Low at the rear of a pool cleaner is a pod with an eye right through it, which carries the ballast. Design the left piece of the container that fills this eye.

Take y from the pod's centre plane, x rearward and z up from the eye's centre. The outline is a smooth curve through (-14, 16.5), (-18.4, 10), (-16.5, -1), (-10, -11), (1, -16.2), (13, -16), (19, -10.5), (18, -1), (12, 9.5), (0, 15.5). On each side it forms a seat from 17.5 to 19.5 mm out. Between the seats the hole is about 1 mm smaller all round.

An ASA lid closes the container from the right, its outer face 20.4 mm out. Our tooling can join them no deeper than 6 mm inside that face. A zinc block of about 100 g, cast to suit your cavity, must not rattle; allow 17 cm³. Tight at 0.3 bar, in chlorine and sun. Yearly need: 60,000.

A joint near the right face means that the left piece has to be a deep cup. It passes through most of the eye and ends 15.2 mm right of centre, 5.2 mm inside the lid's face. ASA suits the sun and welds to the lid; the cup is injection moulded.

Walls are 2 mm at the rim and, as they are drafted inside and out, 2.7 mm at the floor. The floor is 2.2 mm. That leaves about 610 mm² × 33 mm = 20 cm³. The cavity narrows toward the floor by 0.6° a side. That is the core's draft, and a block cast to the same taper fits closely all round once it is home; the lid has to keep it there.

The rim has a 1.4 mm step for the lid's tongue, and a 1 mm land outside it to weld on. The head sits in its seat with 0.2 mm of play and stands 0.9 mm proud, with bevelled edges. Its lower edge is cut back by 0.5 mm, so the gate's stub clears the seat.

The model, in CadQuery:

```python
"""Left pod cap. The eye's centre lies at x = 117, z = 26; y = 0 is the pod's centre plane, and +y is right."""

import math
import cadquery as cq

GATE_FLAT = 0.5                 # on a rim that lies close in its seat: it sinks the gate's vestige
POD_EYE = ((103, 42.5), (98.6, 36), (100.5, 25), (107, 15), (118, 9.8), (130, 10), (136, 15.5), (135, 25), (129, 35.5), (117, 41.5))
POD_HALF, POD_SEAT, POD_LEDGE = 19.5, 17.5, 0.8
CAP_HALF, CAP_WALL, SEAT_PLAY = 20.4, 2, 0.2
CAP_SHOULDER = POD_SEAT + SEAT_PLAY
CAP_SEAM = CAP_SHOULDER - 2.5
WELD_STEP, WELD_LAND = 1.2, 1   # locating step; the land


def lean(depth, angle):
    """What a drafted wall leans over that depth."""
    return depth * math.tan(math.radians(angle))


def outline(points, grow=0.0):
    """Points of a smooth closed outline that runs counterclockwise through points, grown outward by grow."""
    curve, steps = cq.Edge.makeSpline([cq.Vector(*p) for p in points], periodic=True), 3 * len(points)
    return [curve.positionAt(k / steps) + curve.tangentAt(k / steps).cross(cq.Vector(0, 0, grow)) for k in range(steps)]


def side(points, y, grow=0.0):
    """An outline seen from the side (x, z), at y."""
    spots = outline(points, grow)
    return cq.Workplane("XZ", origin=(0, y, 0)).spline(
        spots, periodic=True, parameters=[float(k) for k in range(len(spots) + 1)], makeWire=True
    )


def ruled(*sections):
    return cq.Workplane(obj=cq.Solid.makeLoft([s.val() for s in sections], True))


POD_DRAFT, POD_DEEP = 0.6, CAP_HALF - 2.2
POD_NECK = -POD_LEDGE - lean(POD_HALF, 0.7) - SEAT_PLAY - lean(CAP_SEAM, POD_DRAFT)     # the caps' skirts at the weld, inside the pod's eye


def pod_room(y):
    """How far the room in the caps lies inside the pod's eye."""
    return POD_NECK - CAP_WALL - lean(CAP_SEAM - y, POD_DRAFT)


hand = -1

shoulder, deep = hand * CAP_SHOULDER, hand * POD_DEEP
cap = ruled(*(side(POD_EYE, hand * y, -SEAT_PLAY - inset) for y, inset in ((CAP_SHOULDER, 0), (POD_HALF, 0.05), (CAP_HALF - 0.3, 0.7), (CAP_HALF, 2.5))))
gate = cap.val().BoundingBox().zmin + GATE_FLAT
cap = cap.cut(cq.Workplane("XY", origin=(117, 0, gate)).rect(100, 100).extrude(-10))

skirt = ruled(side(POD_EYE, CAP_SEAM, POD_NECK), side(POD_EYE, shoulder, POD_NECK + lean(abs(shoulder - CAP_SEAM), POD_DRAFT)))
cap = cap.union(skirt)

# The step that is cut in the cup's rim
step = POD_NECK - WELD_LAND
cap = cap.cut(side(POD_EYE, CAP_SEAM - WELD_STEP - 0.2, step + 0.05).extrude(-2 * WELD_STEP))

mouth = CAP_SEAM - hand * 2
room = ruled(side(POD_EYE, mouth, pod_room(CAP_SEAM + 2)), side(POD_EYE, deep, pod_room(CAP_SEAM - abs(deep - CAP_SEAM))))
result = cap.cut(room)
```
